- What it does: holds a cable harness where it enters a robot joint, so that winding and pulling don't reach the plugs on the circuit board.
- It sits in an end shield. Datum: the shield's outer face. The hole there is 25 mm across; 2.3 mm in, the tail of a turning tube begins, with a bore of 18 mm in two joints and 14 mm in the third.
- Cables that pass: three red and three black wires of 1.4 mm, one cable of 3 mm, one of 2 mm, and a flat lead 1.8 × 0.5 mm.
- The flat lead must slide; all others must be held.
- The cables are plugged in at the circuit board before the shield is screwed on, so they must enter the grommet from the side.
- The joint turns up to 360° either way, and the harness pulls toward the tube.
- Dry, indoors, beside warm electronics.
- Three per arm, 800 arms a year: 2,400.

Silicone can grip thin insulation without cutting it, and stands the warmth of the electronics. It is moulded in one piece.

A spigot of 25.3 mm goes into the 25 mm hole, so the shield squeezes the rubber onto the cables. It is 1.7 mm long and ends 0.6 mm before the turning tube. The outer flange, 28 mm across and 1.5 mm thick, bears on the shield when the harness pulls inward.

There are five holes. The three wires of each colour share one of 2.4 mm, which is smaller than the bundle and so stretches round it. The round cables of 3 and 2 mm have holes of 2.7 and 1.7 mm. Holes of the cables' own size wouldn't surely hold them: the shield takes only 0.3 mm off the spigot, which closes these two holes by about 0.1 mm, no more than cables and mouldings vary. With the 0.3 mm that the holes are smaller, the rubber is about 0.4 mm tighter than the cable. The flat lead's hole is 2.2 mm, 0.4 mm more than its width, so it can slide. All lie within 4.5 mm of the middle, so they clear the 14 mm bore too. The thinnest web between two holes is about 0.7 mm.

Cables with their plugs on can't get into holes that are closed all round. So each hole has a slit straight out to the rim, through the full 3.2 mm of flange and spigot. A blade cuts the slits after moulding and takes no rubber away; the program draws them 0.05 mm wide. The shield then presses the slits shut.

The part in CadQuery (millimetres):

```python
"""Harness grommet 25. The shield's outer face lies at z = -93.7, and z points to the turning tube."""

import math
import cadquery as cq

BOARD_T = 1.6

RECESS = 1.5
BOARD_GAP = 8
SHORT_POST = 6
SHIELD_T = 2.5
SHIELD_GAP = 2.2
TUBE_SECTOR = 150
GROMMET_FLANGE = 1.5

motor = (70, 18, 5, 51, 40, 2)  # diameter, stack, end winding, stator bore, rotor bore, bare rim
ball = (6805, 25, 37, 7, 28.8)  # motor bearing: number, bore, diameter, width, inner ring
seal = (32, 4)  # motor seal: diameter, width
brake = (56, 15)  # diameter, length
tail = (6704, 20, 27, 4, 22.2)  # bearing beside the output's magnet ring: number, bore, diameter, width, inner ring
power = (3, 4, 8.5)  # 48 V plugs: wires and contacts a pole, in from socket_r, across the sector

front_ball = -RECESS - seal[1] - 1 - ball[3]
stack_top = front_ball - 3.5
stack_z = stack_top - motor[1]
wall_z = stack_z - motor[2] - 1.5
rear_ball = wall_z - ball[3]
rear = rear_ball - 2.5
post_l = brake[1] + BOARD_GAP
encoder_z = rear - post_l - BOARD_T
drive_z = encoder_z - BOARD_GAP - BOARD_T
tail_z = drive_z - SHIELD_GAP - tail[3]
shield_z = drive_z - SHORT_POST - SHIELD_T
grommet_z = shield_z - GROMMET_FLANGE

WIRE_D = 1.4
BUS_D = 3
AUX_D = 2
FLAT_LEAD = (1.8, 0.5)
GRIP, SLIT = 0.3, 0.05  # a round cable's hole is so much smaller than the cable; width that a slit is drawn with, though its blade takes no rubber away
PLUS_LANE, MINUS_LANE, BUS_LANE, AUX_LANE, GAUGE_LANE = (1.7, 2.3), (-1.7, 2.3), (0, -2), (3.1, -0.3), (-3.3, -0.2)  # in a cable tube


def make_harness_grommet():
    """Squeezed by the end shield, it grips the harness and keeps twist and pull from the drive board's plugs; the sensor's lead slides in it. A slit from each hole to the rim lets the cables in"""
    wires = round(WIRE_D * math.sqrt(power[0]), 1)  # those of one pole share a hole
    base = cq.Workplane("XY", origin=(0, 0, grommet_z))
    grommet = (
        base.circle((tail[2] + 1) / 2).extrude(GROMMET_FLANGE)
        .faces(">Z").workplane()
        .circle((tail[2] - 1.7) / 2).extrude(tail_z - 0.6 - shield_z)
    )
    height = tail_z - grommet_z
    for lane, d in ((PLUS_LANE, wires), (MINUS_LANE, wires), (BUS_LANE, BUS_D - GRIP), (AUX_LANE, AUX_D - GRIP), (GAUGE_LANE, FLAT_LEAD[0] + 0.4)):
        outward = math.degrees(math.atan2(lane[1], lane[0]))
        way = (
            cq.Workplane("XY", origin=(0, 0, grommet_z))
            .transformed(rotate=(0, 0, TUBE_SECTOR + outward))
            .center(math.hypot(*lane), 0)
        )
        hole = way.circle(d / 2).extrude(height, combine=False)
        slit = way.rect(tail[2], SLIT, centered=(False, True)).extrude(height, combine=False)
        grommet = grommet.cut(hole).cut(slit)
    return grommet


result = make_harness_grommet()
```
